A motor-driven drawing machine needs a crank, and a socket for a fixed upright pin. One part is to do both jobs.

As crank:
- A 2 mm knurled shaft enters from below. Its 3.6 mm flange stops the part, and its end reaches 5.5 mm above that flange.
- A 2 mm knurled crank pin enters from above, 19 mm from the shaft and parallel to it. Its 3 mm shoulder rests on the top.
- Torque is up to 0.078 N·m.
- Nothing may reach further than 31 mm from the shaft.

As socket:
- It lies flat under a wooden deck, held by two 2.5 mm self-tapping screws, 9.5 mm either side of the pin. The pin stands 10 mm in from the deck's edge, and the row of screws is parallel to that edge.
- The 2 mm knurled pin goes in 5 mm and stands on a floor.
- The pin takes 3 N sideways, 58 mm above the deck's underside.

On shaft and pins, 2 mm is the size before knurling; the crests stand 0.1 mm over it, and the ends have a 0.3 mm chamfer.

Indoor use; 40,000 a year.

Both jobs need holes 9.5 mm either side of a centre, so one row serves: outer holes for shaft and crank pin, or for the two screws, and a blind middle hole for the fixed pin. Two further holes stand at 5 mm.

The fixed pin loads the part most. The lead-in and the pin's chamfer leave 4.4 mm of the 5 mm bore to bear, with its middle 2.5 mm below the deck's underside: 3 N x 60.5 mm = 181.5 N·mm, a peak of 6 x 181.5/(2 x 4.4²) + 3/(2 x 4.4) = 28 MPa, about two thirds of what ABS bears. The bores are 1.97 mm, so the knurls cut their own grooves.

The part is moulded, 36 mm across. Used as crank it reaches 27.5 mm from the shaft. A solid disc would sink as it cools, so the underside is cored 2.6 mm deep round a bar 5.2 mm wide that carries the holes. The bar stands 1.5 mm below the rim, which makes each through hole 6 mm long, three diameters. The 26 mm raised face seats on the deck, but for the 3 mm that stand out past the deck's edge; the rim stands out 8 mm. The rim has a belt groove, unused in these two jobs.

CAD program (CadQuery, mm):

```python
"""Wheel, raised face up as in both jobs.

The origin is on the middle hole's axis, level with the rim's lower face. The deck's underside is at z = 4.5 and the shaft's flange at z = -1.5; shaft and crank pin take the holes at x = -9.5 and 9.5.
"""

from math import radians, tan
import cadquery as cq

ROD_D = 2
KNURL_FIT = 0.03  # by so much an ABS bore is smaller than the knurl's blank; the crests cut their own grooves
LEAD_IN = 0.3
WHEEL_D, WHEEL_RIM_H, WHEEL_H = 36, 4, 4.5
WHEEL_FACE_D, WHEEL_ROOT_D = 26, 33
WHEEL_GROOVE_W, GROOVE_R = 2.4, 0.8
WHEEL_HOLE_R = (5, 9.5)
SOCKET_DEPTH = 5  # the middle hole is blind, and the pivot pin stands on its floor
WHEEL_POCKET_D, WHEEL_POCKET_DEPTH, WHEEL_BAR_W = 30, 2.6, 5.2  # cored underside
WHEEL_BAR_OUT = 1.5  # the bar stands below the rim, so that each through hole is three diameters long
DRAFT, ROOT_FILLET, STEP_FILLET = 1, 0.6, 0.3
WHEEL_HOLES = [(side * x, 0) for x in WHEEL_HOLE_R for side in (-1, 1)]
WHEEL_BORE_D = ROD_D - KNURL_FIT


def turned(*outline):
    """The solid that an outline of (radius, z) points sweeps about Z."""
    return cq.Workplane("XZ").polyline(outline).close().revolve(360, (0, 0, 0), (0, 1, 0))


def bore(d, z0, z1):
    """A bore with a lead-in at both mouths."""
    r = d / 2
    return turned((0, z0), (r + LEAD_IN, z0), (r, z0 + LEAD_IN), (r, z1 - LEAD_IN), (r + LEAD_IN, z1), (0, z1))


def blind_bore(d, depth):
    """A flat-bottomed bore that runs down from z = 0, with a lead-in."""
    r = d / 2
    return turned((0, 0), (0, -depth), (r, -depth), (r, -LEAD_IN), (r + LEAD_IN, 0))


def sheave(d, root_d, rim_h, groove_w, hub_d, height):
    """A pulley blank: a rim with a round-bottomed belt groove, and a raised hub or face."""
    r, mid, centre = d / 2, rim_h / 2, root_d / 2 + GROOVE_R
    top_r = hub_d / 2 - (height - rim_h) * tan(radians(DRAFT))
    corners = ((hub_d / 2, rim_h), (r, rim_h), (r, 0))
    return (
        cq.Workplane("XZ")
        .polyline([(centre, mid + GROOVE_R), (r, mid + groove_w / 2), (r, rim_h), (hub_d / 2, rim_h), (top_r, height), (0, height),
                   (0, 0), (r, 0), (r, mid - groove_w / 2), (centre, mid - GROOVE_R)])
        .threePointArc((root_d / 2, mid), (centre, mid + GROOVE_R))
        .close()
        .revolve(360, (0, 0, 0), (0, 1, 0))
        .edges("%CIRCLE")
        .filter(lambda e: (round(e.radius(), 4), round(e.Center().z, 4)) in corners)
        .fillet(STEP_FILLET)
    )


wheel = sheave(WHEEL_D, WHEEL_ROOT_D, WHEEL_RIM_H, WHEEL_GROOVE_W, WHEEL_FACE_D, WHEEL_H)

# The underside is cored out round a bar that carries the five holes.
pocket = cq.Workplane("XY").circle(WHEEL_POCKET_D / 2).extrude(WHEEL_POCKET_DEPTH, taper=DRAFT)
bar = (
    cq.Workplane("XY")
    .workplane(offset=WHEEL_POCKET_DEPTH)
    .slot2D(2 * WHEEL_HOLE_R[1] + WHEEL_BAR_W, WHEEL_BAR_W)
    .extrude(-WHEEL_POCKET_DEPTH - WHEEL_BAR_OUT, taper=DRAFT)
)
wheel = wheel.cut(pocket).union(bar)
# The pocket's floor is the third level from the top.
wheel = wheel.faces("|Z").faces(">Z[-3]").edges().fillet(ROOT_FILLET)

for x, y in WHEEL_HOLES:
    wheel = wheel.cut(bore(WHEEL_BORE_D, -WHEEL_BAR_OUT, WHEEL_H).translate((x, y, 0)))
wheel = wheel.cut(blind_bore(WHEEL_BORE_D, SOCKET_DEPTH).translate((0, 0, WHEEL_H)))

result = wheel
```
